Design the ring on which the domed lid of a vacuum furnace stands. An arm lifts the lid off and sets it back, without bolts. Radii in mm; z = 0 is the sealing plane.

- Chamber below: flat face from 700 to 788 with a 1450 x 10 O-ring, then a taper out to 791 at z -12, then a ledge at z -12 out to 820
- Lid above: an inner shell 12 thick and 798 outside, and a water jacket 10 thick and 830 outside, both welded on
- The opening of 700 stays clear
- Vacuum inside, 4 bar of water between the shells
- The atmosphere presses the lid down with about 167 kN
- The lid must centre itself as it comes down
- Polished, clean process side; 30 a year

With no bolts, this ring has to find its place and seal by itself. I turn it from a rolled 316L ring, which gives a 1,400 bore without cutting a plate's middle to waste.

Its underside is flat from the bore to a radius of 788.5 and covers the O-ring. There a lip 10 mm deep begins, which opens to 791 and follows the chamber's taper with 0.5 mm of play, so it guides the lid in and cannot jam. The lip ends 2 mm above the ledge, so the load goes through the sealing face only: 167 kN on about 352,000 mm² is 0.5 MPa.

Above the plane the ring is 40 thick. Its top is flat out to 836, wide enough for both shells and the jacket's weld, and slopes down outside that. The outer edge is 1,710 across.

CAD program (CadQuery, mm):

```python
"""Lid flange."""

import cadquery as cq

BORE = 1400
SPIGOT_R = 788
LIP_H = 10
LIP = [(BORE / 2, 0), (SPIGOT_R + 0.5, 0), (SPIGOT_R + 3, -LIP_H)]
LID_D = 1710
LID_T = 40
DOME_R = 830

result = (
    cq.Workplane("XZ")
    .moveTo(*LIP[0])
    .lineTo(*LIP[1])
    .lineTo(*LIP[2])
    .lineTo(LID_D / 2 - 4, -LIP_H)
    .tangentArcPoint((LID_D / 2, -LIP_H + 4), relative=False)
    .lineTo(LID_D / 2, LID_T - 18)
    .lineTo(DOME_R + 6, LID_T)
    .lineTo(BORE / 2, LID_T)
    .close()
    .revolve(360, (0, 0), (0, 1))
)
```
